- Main member of a 52 kg running robot's left thigh, holding the knee's drive.
- Datum: hip axis and leg mid-plane, outward positive.
- Hip: the drive's output face is at 31 mm, with a 20 mm pilot, six M6 and three 8 mm dowels on a 46 mm circle, 6 mm proud with 4.3 mm lands. The drive and its bracket, 144 mm across, lie inward.
- Knee drive, 148 mm below: its 142 mm flange seats at 28.6 mm with ten M4 on a 133 mm circle. Its 124 mm body points outward. An 11 mm rod runs down the mid-plane, its 42 mm crank beside it.
- Knee, 400 mm below: a 20 mm axle, with bearings out to 25.3 mm. A separate inner plate, joined at -28 mm, holds the axle's other end.
- Also on it: a 136 mm hip cap, sunk 2 mm, with three M3 on a 126 mm circle, and two cable saddles on the rear edge, each on one M3. With the knee folded, the ankle's crank comes in from behind, just above the knee.
- Peaks: 250 N m at each drive, 16 kN in the rod, 1.3 kN from the ground.
- Outdoors; 30 a year.

Drive seats, dowel holes and axle bore must agree closely, so they are cut in one billet of 7075. At thirty a year, milling needs no tooling beyond fixtures.

The hip web is 10 mm thick. At 250 N m each dowel carries 250 / (3 x 0.023) = 3.6 kN, or 140 MPa on its land of 4.3 x 6 mm, which must face along the circle. The dowel holes are held to a position of 0.02 mm so that all three share this.

The knee drive passes through a 124.1 mm bore and its flange bears from inside. Below it, a channel open to the inner side gives crank and rod their room. The body tapers from 62 mm outward at the drive to 32 mm at the knee. There the ear bears on 6.7 mm of the axle's length: half of 17.3 kN gives 8.7 kN / (20 x 6.7) = 65 MPa.

Windows and pockets turn the deep sides into a truss and save weight. Window corners of 4.3 mm radius let an 8 mm cutter through. Four M4 threads and two dowel holes locate the inner plate.

The model, in build123d:

```python
"""Left thigh."""

import functools
import math
from dataclasses import dataclass
from build123d import *

THIGH = 400
PITCH = {2: 0.4, 2.5: 0.45, 3: 0.5, 4: 0.7, 5: 0.8, 6: 1, 8: 1.25}
CLEAR = {2: 2.4, 2.5: 2.9, 3: 3.4, 4: 4.5, 5: 5.5, 6: 6.6, 8: 9}
CAP_HEAD = {2: (3.8, 1.5), 2.5: (4.5, 2), 3: (5.5, 2.5), 4: (7, 3), 5: (8.5, 4), 6: (10, 5), 8: (13, 6)}  # head, key
LEAD_IN, BEARING_FIT = 0.4, 0.01


@dataclass(frozen=True)
class Gearing:
    """A two-stage planetary set with its output bearing and output face"""
    name: str
    output: str  # the size of flange and bearing
    torque: tuple  # rated and peak N m
    bearing: tuple  # bore, outside, width
    shoulder: float  # bore of the faces that hold its outer ring
    collar: float  # of the flange, behind its inner ring
    ring: float
    module: float
    pitches: tuple  # diameters: output sun, output planet, input pinion
    faces: tuple  # tooth widths: output stage, input stage
    cheeks: tuple  # of the planet cage: front, rear
    dowel: float
    dowel_out: float  # how far the dowels stand out of the flange, into the link
    proud: float  # of the output face, before the bearing
    screw: float
    circle: float  # of screws and dowels
    pilot: float
    rotor_bearing: tuple
    sleeve: float  # of the pinion, wider than its tooth tips, over which the rotor's hub passes to sit on it
    key: tuple  # on that sleeve: width, height
    clip: tuple = ()  # spiral ring before the bearing: groove, outside, thickness
    nut: tuple = ()  # or a ring nut: thickness, pitch, and how far the thread's relief reaches under the bearing
    seat_fit: float = BEARING_FIT  # of the outer ring in the housing
    dog: float = 0  # length of the flats, where the dowels stand on dogs that are pressed into radial slots of the flange

    ring_pitch = property(lambda g: g.pitches[0] + 2 * g.pitches[1])
    planet_sweep = property(lambda g: g.ring_pitch + 2 * g.module)
    relief = property(lambda g: (g.bearing[0] - 1.6 * g.nut[1], 2 * g.nut[1]))  # diameter, width
    ratio = property(lambda g: round((1 + g.ring_pitch / g.pitches[0]) * (1 + g.ring_pitch / g.pitches[2]), 1))
    start = property(lambda g: g.bearing[2] + g.collar)
    teeth = property(lambda g: g.start + g.cheeks[0])
    carrier = property(lambda g: g.teeth + g.faces[0] + g.cheeks[1] + END_FLOAT)
    sun_z = property(lambda g: g.carrier + g.cheeks[1] + END_FLOAT)
    end = property(lambda g: g.sun_z + g.faces[1] + END_FLOAT + THRUST_PLATE)


@dataclass(frozen=True)
class Drive:
    """A joint drive. Its axis is Z, the output bearing's face lies on z = 0 and the motor behind it."""
    name: str
    gear: Gearing
    od: float
    motor: tuple  # outside, stack, end winding, air gap diameter, rotor bore, rim, slots, poles
    stack_z: float
    seat: float  # z of the mounting face
    mount: tuple  # screw, circle, count
    small: float  # cover and board screws
    cover_angles: tuple
    shield_angles: tuple
    board: tuple  # diameter, screw circle, screw angles
    cover_height: float

    slim = property(lambda d: d.board is SMALL_BOARD)
    family = property(lambda d: "Small" if d.slim else "Leg")
    rim_z = property(lambda d: d.stack_z + d.motor[1] + d.motor[2] + 2.5)
    shield_z = property(lambda d: d.rim_z + 1.5)
    board_z = property(lambda d: d.shield_z + BOARD_GAP)
    back_z = property(lambda d: d.shield_z + d.cover_height)
    cover_circle = property(lambda d: (d.od + d.motor[0]) / 2)
    lead_r = property(lambda d: round((d.motor[0] / 2 - d.motor[5] + d.motor[3] / 2 + 1.3) / 2))


BOARD_GAP = 2.5
LEG_BOARD, SMALL_BOARD = (80, 72, (60, 140, 220, 300)), (52, 45, (0, 120, 240))
LARGE_GEAR = Gearing("Large", "Large", (90, 260), (60, 90, 13), 81, 2, 84, 1, (21, 27, 21), (9, 4), (2, 2), 8, 6, 4, 6, 46, 20, (10, 19, 5), 24, (4, 1.6), nut=(3.7, 0.75, 1.3), seat_fit=0.04, dog=4)
LARGE = Drive("Large", LARGE_GEAR, 124, (115, 25, 6.5, 87, 72, 2.8, 24, 28), 38, 10, (4, 133, 10), 2.5, (40, 120, 240, 320), (80, 160, 200, 280), LEG_BOARD, 17)
END_FLOAT = 0.2
THRUST_PLATE = 0.5
DOWEL_FIT = 0.02
LARGE_FLANGE = 142
THIGH_OUT, THIGH_IN, THIGH_SEAT, HIP_FACE = 62, -28, 28.6, 31
KNEE_DRIVE_Z, KNEE_R, EAR_IN, EAR_OUT = -148, 27, 21, 32
THIGH_R = 74.5
THIGH_OUTLINE = [(0, 0, THIGH_R), (0, KNEE_DRIVE_Z, THIGH_R), (-82, -290, -80), (0, -THIGH, KNEE_R), (-112, -255, 186)]
THIGH_CHANNEL = [(0, KNEE_DRIVE_Z, 71.5), (-82, -290, -89), (0, -THIGH, 18), (-112, -255, 177)]
THIGH_TAPER = [(THIGH_OUT, -238, 300), (EAR_OUT, -366, 100)]
CHANNEL_TOP, CHANNEL_END = -135, ((-40, -324), (80, -351))
THIGH_WINDOWS = [
    [(69, -40), (26, -76), (69, -114)], [(-68, -42), (-68, -112), (-28, -76)], [(60, -198), (14, -228), (60, -262)],
    [(19, -239), (37, -304), (58, -270)], [(-18, -228), (12, -298), (29, -298), (9, -229)], [(63, -275), (36, -316), (54, -322)],
]
THIGH_POCKETS = [
    [(36, -4), (36, -36), (54, -36), (54, -4)], [(34, -44), (34, -80), (56, -50)], [(56, -62), (34, -94), (56, -100)],
    [(34, -102), (34, -140), (56, -132), (56, -108)], [(36, -152), (36, -188), (54, -188), (54, -152)], [(56, -198), (28, -214), (52, -244)],
]
THIGH_HOLLOWS = [([(58, -202), (14, -226), (-10, -228), (5, -264), (61, -264)], 46), ([(8, -240), (12, -302), (56, -302), (61, -240)], 37)]  # from inside, to that y
HIP_RELIEF = [(90, -42), (63, -76)]  # half width and lower edge; it clears the hip drive, and its steps run square into the rim and the upper windows
THIGH_SCOOP, THIGH_SCOOP_Y = [(0, -318, 12), (-3, -358, 11)], 28
PLATE_SCREWS = [(70.3, -235), (62.2, -306), (-0.5, -312), (-17, -236)]
PLATE_DOWELS = [(68.5, -274), (-0.5, -268)]
HIP_CAP_D, HIP_CAP_CIRCLE, HIP_WEB = 136, 126, 10
CRANK_RELIEF = (-39, -338, 75)  # where the ankle's crank comes when the knee is folded
KNEE_BEARING = (20, 42, 15)
KNEE_SHIELD = 0.3
CUP_Y = 10
KNEE_HUB = 46
EAR_BORE = KNEE_BEARING[0] + 3 * BEARING_FIT
X, Y, Z = Vector(1, 0, 0), Vector(0, 1, 0), Vector(0, 0, 1)
CUT = Mode.SUBTRACT
DOWN = (Align.CENTER, Align.CENTER, Align.MAX)


def polar(r, angle):
    return r * math.cos(math.radians(angle)), r * math.sin(math.radians(angle))


def seat(x, y, z, out=Z, x_dir=None):
    """A place on a face; its Z points out of the material, like a screw's."""
    return Plane((x, y, z), x_dir=x_dir or (Y if abs(out.X) > 0.9 else X), z_dir=out).location


def circle_of(place, diameter, angles, start=0):
    """Places on a bolt circle: a count, or the angles."""
    angles = [start + 360 * k / angles for k in range(angles)] if isinstance(angles, int) else angles
    return [place * Pos(*polar(diameter / 2, a)) for a in angles]


def sunk(places, depth):
    return [p * Pos(0, 0, -depth) for p in places]


def closed(corners):
    """A face from corners that are one point, or the three points of an arc."""
    edges = []
    for corner, following in zip(corners, corners[1:] + corners[:1]):
        if len(corner) == 3:
            edges.append(Edge.make_three_point_arc(*corner))
        if (corner[-1] - following[0]).length > 1e-6:
            edges.append(Edge.make_line(corner[-1], following[0]))
    return Face(Wire(edges))


def outline(points, radius=0):
    """A sketch through points (u, v) or (u, v, corner radius)."""
    corners = []
    for k, point in enumerate(points):
        p, r = Vector(*point[:2]), point[2] if len(point) > 2 else radius
        a, b = ((Vector(*points[i % len(points)][:2]) - p).normalized() for i in (k - 1, k + 1))
        half = math.radians(a.get_angle(b)) / 2
        corners.append([p + a * (r / math.tan(half)), p + (a + b).normalized() * (r / math.sin(half) - r), p + b * (r / math.tan(half))] if r else [p])
    return closed(corners)


def rect(u0, u1, v0, v1, radius=0):
    return outline([(u0, v0), (u1, v0), (u1, v1), (u0, v1)], radius)


def disc(u, v, diameter):
    return Pos(u, v) * Face(Wire.make_circle(diameter / 2))


def wrapped(circles, inset=0):
    """A sketch whose edge runs anticlockwise round circles (u, v, r), as a belt does."""
    circles, normals, corners = [(Vector(u, v), r - inset) for u, v, r in circles], [], []
    for (a, r), (b, s) in zip(circles, circles[1:] + circles[:1]):
        normals.append(math.degrees(math.atan2((b - a).Y, (b - a).X) - math.acos((r - s) / (b - a).length)))
    for k, (centre, r) in enumerate(circles):
        turn = (normals[k] - normals[k - 1]) % 360 - 360 * (r < 0)
        corners.append([centre + Vector(*polar(r, normals[k - 1] + turn * f)) for f in (0, 0.5, 1)])
    return closed(corners)


def slab(sketches, axis, start, end, mode=Mode.ADD):
    """Extrudes sketches along an axis. They are drawn in (y, z) for "x", (x, z) for "y" and (x, y) for "z"."""
    plane, way = {"x": (Plane.YZ, X), "y": (Plane.XZ, Y), "z": (Plane.XY, Z)}[axis]
    faces = [Pos(way * min(start, end)) * (plane * s) for s in (sketches if isinstance(sketches, list) else [sketches])]
    return extrude(faces, abs(end - start), dir=way, mode=mode)


def holes(places, diameter, depth):
    with Locations(*places):
        Cylinder(diameter / 2, depth, align=DOWN, mode=CUT)


def lead_in(places, diameter, size=LEAD_IN):
    with Locations(*places):
        Cone(diameter / 2 - 0.1, diameter / 2 + size, size + 0.1, align=DOWN, mode=CUT)


def tapped(places, size, depth):
    """Blind threads; the tap drill runs on three pitches and ends in its point."""
    core, drilled = size - PITCH[size], depth + 3 * PITCH[size]
    holes(places, size, depth)
    holes(places, core, drilled)
    with Locations(*sunk(places, drilled)):
        Cone(0, core / 2, core / 2 * math.tan(math.radians(20)), align=DOWN, mode=CUT)


def countersunk(places, size, depth):
    holes(places, CLEAR[size], depth)
    lead_in(places, CLEAR[size], (2.24 * size - CLEAR[size]) / 2)


FRONT = Rot(180, 0, 0)  # turns a drive's frame to look out of its output side


def output_screws(place, gear):
    return circle_of(place, gear.circle, 6, 30)


def output_dowels(place, gear):
    return circle_of(place, gear.circle, 3)


def output_holes(place, gear, depth, heads=None, play=0):
    """The holes of a link on a drive's output, from the side of the screw heads: pilot, fitted dowels and screws."""
    holes([place], gear.pilot + play, depth)
    lead_in([place * Pos(0, 0, -depth) * FRONT], gear.pilot + play)
    holes(output_dowels(place, gear), gear.dowel + DOWEL_FIT + play, depth)
    if heads == "flush":
        countersunk(output_screws(place, gear), gear.screw, depth)
    else:
        holes(output_screws(place, gear), CLEAR[gear.screw], depth)
        if heads:
            holes(output_screws(place, gear), CAP_HEAD[gear.screw][0] + 0.5, heads)


def mount_screws(place, drive):
    return circle_of(place, drive.mount[1], drive.mount[2], 180 / drive.mount[2])


CONE_Y = CUP_Y + KNEE_BEARING[2]
HIP_SADDLE = seat(-THIGH_R, 44, -80, -X, Y)
KNEE_SADDLE = Pos(THIGH_OUTLINE[2][0], 0, THIGH_OUTLINE[2][1]) * Rot(0, -15, 0) * seat(-THIGH_OUTLINE[2][2] - 0.16, 44, 0, -X, -Z)
KNEE_FORK = [(-90, -440), (90, -440), (90, CHANNEL_END[1][1]), *CHANNEL_END[::-1], (-90, CHANNEL_END[0][1])]


def side_edges(part, side):
    """The edges round the faces that look to one side."""
    edges = [e for f in part.faces() if f.normal_at().Y * side > 0.5 for e in f.edges()]
    return [e for e in edges if edges.count(e) == 1]


@functools.cache
def make_left_thigh():
    hip, knee_drive = seat(0, THIGH_OUT, 0, Y), seat(0, THIGH_SEAT, KNEE_DRIVE_Z, -Y)
    with BuildPart() as part:
        slab(wrapped(THIGH_OUTLINE), "y", THIGH_IN, THIGH_OUT + 1)
        slab(outline([(THIGH_OUT, 90), *THIGH_TAPER, (EAR_OUT, -440), (70, -440), (70, 90)]), "x", -90, 90, CUT)
        fillet(side_edges(part, 1), 3)
        slab(rect(-90, 90, CHANNEL_TOP, 90), "y", THIGH_IN, THIGH_SEAT, CUT)
        slab(wrapped(THIGH_CHANNEL), "y", THIGH_IN, EAR_IN, CUT)  # room for crank and rod
        slab(disc(0, KNEE_DRIVE_Z, LARGE_FLANGE + 1), "y", THIGH_IN, THIGH_SEAT, CUT)
        slab(outline(KNEE_FORK), "y", THIGH_IN, EAR_IN, CUT)
        ends = [f for f in part.faces().filter_by(GeomType.PLANE) if abs(f.normal_at().Z) > 0.9 and f.center().Y < EAR_IN and f.area > 100]
        fillet([e for f in ends for e in f.edges().filter_by(Axis.Y)], 0.8)  # the ends of the channel's walls
        slab(wrapped([(0, -323, 15), (0, -THIGH, 15)]), "x", -40, 90, CUT)  # the rod comes out over the knee
        slab([outline(w, 4.3) for w in THIGH_WINDOWS], "y", EAR_IN, THIGH_OUT, CUT)
        slab(disc(*CRANK_RELIEF), "y", THIGH_IN, THIGH_OUT, CUT)
        slab(wrapped(THIGH_SCOOP), "y", THIGH_SCOOP_Y, THIGH_OUT, CUT)
        slab([outline(p, 3.2) for p in THIGH_POCKETS], "x", 67, 80, CUT)
        for hollow, floor in THIGH_HOLLOWS:
            slab(outline(hollow, 8.5), "y", EAR_IN, floor, CUT)
        holes([hip], HIP_CAP_D + 0.5, 2)
        holes([hip], HIP_CAP_CIRCLE - 10, THIGH_OUT - HIP_FACE - HIP_WEB)
        slab([rect(-half, half, low, 90) for half, low in HIP_RELIEF], "y", THIGH_SEAT, HIP_FACE, CUT)
        holes(circle_of(hip, 88, 6), 24, THIGH_OUT - HIP_FACE)
        output_holes(seat(0, HIP_FACE + HIP_WEB, 0, Y), LARGE_GEAR, HIP_WEB)
        tapped(circle_of(hip * Pos(0, 0, -2), HIP_CAP_CIRCLE, 3, 90), 3, 7)
        holes([knee_drive], LARGE.od + 0.1, THIGH_OUT)
        lead_in([knee_drive], LARGE.od + 0.1, 0.5)
        holes(mount_screws(knee_drive, LARGE), LARGE.mount[0], 12)
        holes(sunk(mount_screws(knee_drive, LARGE), 12), CLEAR[LARGE.mount[0]], THIGH_OUT)
        slab(disc(0, -THIGH, KNEE_HUB + 2), "y", EAR_IN, CONE_Y + KNEE_SHIELD, CUT)
        holes([seat(0, EAR_OUT, -THIGH, Y)], EAR_BORE, 13)
        lead_in([seat(0, EAR_OUT, -THIGH, Y)], EAR_BORE)
        tapped([seat(x, THIGH_IN, z, -Y) for x, z in PLATE_SCREWS], 4, 10)
        holes([seat(x, THIGH_IN, z, -Y) for x, z in PLATE_DOWELS], 4.98, 8)
        holes([HIP_SADDLE, KNEE_SADDLE], 3, 8)
    return part.part


result = make_left_thigh()
```
